A frameless motor sits in a round housing, 62 mm outside and 50 mm bore, and needs its upper end closed. Twelve a year.

All heights are from the housing's rim. The shaft's upper 608 bearing (22 mm outside, 7 mm wide) spans −6 to +1 mm. A wave spring, 0.6 mm high when fitted, must press on its outer ring from above, so that ring has to slide. The 8 mm shaft ends at +1.5 mm. The winding's top is at −4 mm and its opening is 32 mm wide.

Four M3 screws on 28 mm radius pass down through the housing's wall. Two rubber grommets, 26 to 30 mm from the axis, stand 1.2 mm above the rim and must be squeezed flush. A strap crosses at +15 mm, and the screw heads need 3 mm under it. Loads are only the spring and a light rotor at up to 90 rev/s. Water splashes the outside.

At up to 90 rev/s the bearing has to stand true to the housing. The cap is therefore turned, with its bearing seat and its 49.96 mm spigot on one axis. Aluminium 6061-T6, anodised with the fits masked, suits the wet.

The bearing reaches below the winding's top, so its seat hangs in a 28 mm boss that dips into the 32 mm opening. That leaves 2 mm all round and a 3 mm wall outside the bearing. The spigot itself is only 3 mm deep and stays 1 mm above the winding.

The seat is bored to 22 H7 (22.000 to 22.021 mm), so the ring, 22.000 mm at most, can slide, and it is 7.6 mm deep for bearing and spring. Past it a 16 mm recess clears the shaft's end by 1.1 mm, under a closed roof of 1.4 mm that keeps water out. The flange is 62 mm across and 4 mm thick. Its flat underside squeezes the grommets as the four screws pull down. Elsewhere it meets the rim metal on metal, with only 1.3 mm between each screw hole and the bore, and a dry joint there would let splashed water creep in. A thin film of neutral-cure silicone sealant therefore goes on the whole rim, round the screw holes too, before the cap is screwed down. Whenever the cap has been lifted, the old film is cleaned off and a new one laid.

CAD program (CadQuery, mm):

```python
"""Motor cap, as it stands on the motor: z points up, and the housing's rim is at z = 71 (HOUSING_H)."""

import cadquery as cq

CLEAR = {3: 3.4, 4: 4.5, 5: 5.5, 6: 6.6}
FAN_BEARING = (8, 22, 7)
BEARINGS_H = (31, 65)
MOTOR_D = 62
HOUSING_H = 71  # the whole rim gets a thin film of neutral-cure silicone sealant before the cap goes on
MOTOR_H = 75
MOTOR_SCREW_R = 28
CAP_SPIGOT_H, CAP_BOSS_D = 68, 28  # the upper bearing's boss stands inside the winding
STATOR_D = 50
WAVE_T = 0.6

spigot, low, floor = STATOR_D / 2 - 0.02, BEARINGS_H[1], BEARINGS_H[1] + FAN_BEARING[2] + WAVE_T


def disc(r, bottom, top):
    return cq.Workplane("XY", origin=(0, 0, bottom)).circle(r).extrude(top - bottom)


result = (
    disc(MOTOR_D / 2, HOUSING_H, MOTOR_H).edges("%CIRCLE").chamfer(0.3)
    .union(disc(spigot, CAP_SPIGOT_H, HOUSING_H).faces("<Z").edges().chamfer(0.5))
    .union(disc(CAP_BOSS_D / 2, low, CAP_SPIGOT_H).faces("<Z").edges().chamfer(0.3))
    .cut(disc(FAN_BEARING[1] / 2, low, floor))
    .cut(disc(8, low, floor + 1))
    .faces("<Z").edges(cq.selectors.RadiusNthSelector(0)).chamfer(0.4)
    .faces(">Z").workplane(origin=(0, 0, MOTOR_H))
    .polarArray(MOTOR_SCREW_R, 0, 360, 4)
    .hole(CLEAR[3])
)
```
